- Leads wet mist from a saw's cutting chamber to the back of the machine, where the lab's exhaust hose is pushed on and clamped.
- The hose fits a pipe 76 mm outside.
- Distances from the rear panel's outer face: a mounting flange with a 76.1 mm bore lies 13 to 18 inside; the chamber's wall, with a 76.5 mm hole, 658.5 to 660 inside. Both are on one level axis.
- Flow 2.5 cubic metres a minute, slight suction.
- Water with silicon dust runs down the chamber's wall.
- 100 a year.

Outside diameter and line are given, so what remains is material, wall and the two ends. Grey PVC pipe stands wet slurry for good, is sold in this size, and can be cemented into the flange. It has to be sawn, and sanded over its rear 50 mm if the flange won't slide on: such pipe varies by some 0.3 mm in diameter, and the flange's bore leaves only 0.1 mm.

A 4 mm wall leaves a 68 mm bore. The air then runs at 0.0417 / 0.00363 = 11.5 m/s, which is moderate for a short straight duct, and the pipe is stiff enough for a hose clamp.

The length is 702 mm. At the back 32 mm stands out of the panel for the hose. At the front 10 mm stands into the chamber, so water running down the wall goes round the pipe's lip and not into it. In the wall it has 0.25 mm of room all round; the flange holds it. Left open, that gap lets water creep through to the dry side, so a bead of neutral silicone sealant round the pipe, laid from the chamber once the duct is in, closes it. A bead 5 mm wide leaves the other 5 mm of the lip clear; it has to be cut before the duct can come out again.

The model, in FreeCAD:

```python
"""Exhaust duct.

It stands on its rear end: z = 0 lies 32 mm outside the rear panel's outer face, and z runs toward the chamber.
"""

import FreeCAD as App
import Part
from FreeCAD import Vector

WALL = 660
DUCT_D = 76
DUCT_WALL = 4
DUCT_OUT = 32

d = DUCT_D
length = DUCT_OUT + WALL + 10  # the last 10 stand in the chamber, where a bead of sealant joins them to the wall
bore = DUCT_D - 2 * DUCT_WALL

piece = Part.makeCylinder(d / 2, length).cut(Part.makeCylinder(bore / 2, length))

result = piece
Part.show(result)
```
